This is the large wheel of a servo's second gear stage. It turns over a fixed tower that is in the way of a plain disc.

Heights in mm from the tower's top, on the wheel's axis:
- The tower is 6.0 across and stands 4.3 high. The gear rests on its top and may float up by 0.2.
- The wheel is fixed to a pinion whose end is 3.53 across, from 0 up to a shoulder at 1.3.
- The driving pinion is hardened steel, 7.0 away: 9 teeth, module 0.3, 20°, shift +0.5, tip 3.56. Its full teeth run from -3.55 to -1.95. Ratio 38:9.
- Another wheel lies below, at -3.4 at the closest.
- A pinion 5.12 across also stands 7.0 away, from -1.6 up. A wheel passes over at 1.55, float allowed for.

It carries 0.05 N m at stall and runs greased at 1,080 rpm. Yearly need: 50,000.

The teeth must sit low, beside the driving pinion, while the seat is on top of the tower. That makes the wheel a hat: a toothed brim 1.2 mm thick, a hollow hub over the tower, and a roof 1.3 mm thick pressed on the pinion.

The hub's bore is 6.4 mm, 0.2 clear of the tower all round. Outside it is 8.3 mm, which passes the 5.12 mm pinion by 0.29 and leaves a wall of 0.95. The brim's underside is 3.2 mm below the roof's, 0.2 above the wheel beneath.

At stall the teeth carry 0.05 / 0.00566 = 8.8 N. In brass the flanks would see about 720 MPa, right at the limit, so I use 42CrMo4 bar at 30 HRC. The hat is turned in one piece, reamed to 3.5 mm for a 0.03 press fit, and hobbed on its brim. The 38 teeth have a shift of -0.66 to suit the centres and are thinned by 0.05 for backlash.

The part in CadQuery (millimetres):

```python
"""Rear wheel, drawn upward from the brim's underside; the tower's top is at z = 3.2."""

from math import acos, cos, degrees, pi, radians, sin, tan
import cadquery as cq

PRESSURE_ANGLE = 20
REAR_WHEEL = (0.3, 38, -0.66, 0.05)  # module, teeth, shift, backlash
REAR_FACE = 1.2
REAR_BORE = 3.5
STUB_LEAD = 0.15
HAT_D, HAT_BORE, HAT_DEPTH, HAT_ROOF = 8.3, 6.4, 3.2, 1.3  # the rear wheel's hub covers the tower


def polar(r, angle):
    return r * cos(radians(angle)), r * sin(radians(angle))


def gear_outline(gear):
    """Involute spur teeth, the first one on +x."""
    module, teeth, shift, backlash = gear
    angle = radians(PRESSURE_ANGLE)
    pitch_r, tip_r = module * teeth / 2, module * (teeth + 2 + 2 * shift) / 2
    base_r, root_r = pitch_r * cos(angle), pitch_r + (shift - 1.25) * module
    thickness = module * (pi / 2 + 2 * shift * tan(angle)) - backlash

    def flank(r, middle, side):
        roll = acos(min(base_r / r, 1))
        half = thickness / (2 * pitch_r) + tan(angle) - angle - tan(roll) + roll
        return polar(r, middle + side * degrees(half))

    foot_r = max(base_r, root_r)
    mid_r = (foot_r + tip_r) / 2
    outline = cq.Workplane("XY").moveTo(*flank(root_r, 0, -1))
    for k in range(teeth):
        middle, following = 360 * k / teeth, 360 * (k + 1) / teeth
        if root_r < base_r:
            outline = outline.lineTo(*flank(base_r, middle, -1))
        outline = (
            outline.threePointArc(flank(mid_r, middle, -1), flank(tip_r, middle, -1))
            .threePointArc(polar(tip_r, middle), flank(tip_r, middle, 1))
            .threePointArc(flank(mid_r, middle, 1), flank(foot_r, middle, 1))
        )
        if root_r < base_r:
            outline = outline.lineTo(*flank(root_r, middle, 1))
        outline = outline.threePointArc(
            polar(root_r, (middle + following) / 2), flank(root_r, following, -1)
        )
    return outline.close()


teeth = gear_outline(REAR_WHEEL).extrude(REAR_FACE)
hat = cq.Workplane("XY").circle(HAT_D / 2).extrude(HAT_DEPTH + HAT_ROOF)
wheel = (
    teeth.union(hat)
    .cut(cq.Workplane("XY").circle(HAT_BORE / 2).extrude(HAT_DEPTH))
    .faces(">Z")
    .workplane(origin=(0, 0, 0))
    .cskHole(REAR_BORE, REAR_BORE + 2 * STUB_LEAD, 90, depth=HAT_ROOF)
)

result = wheel
```
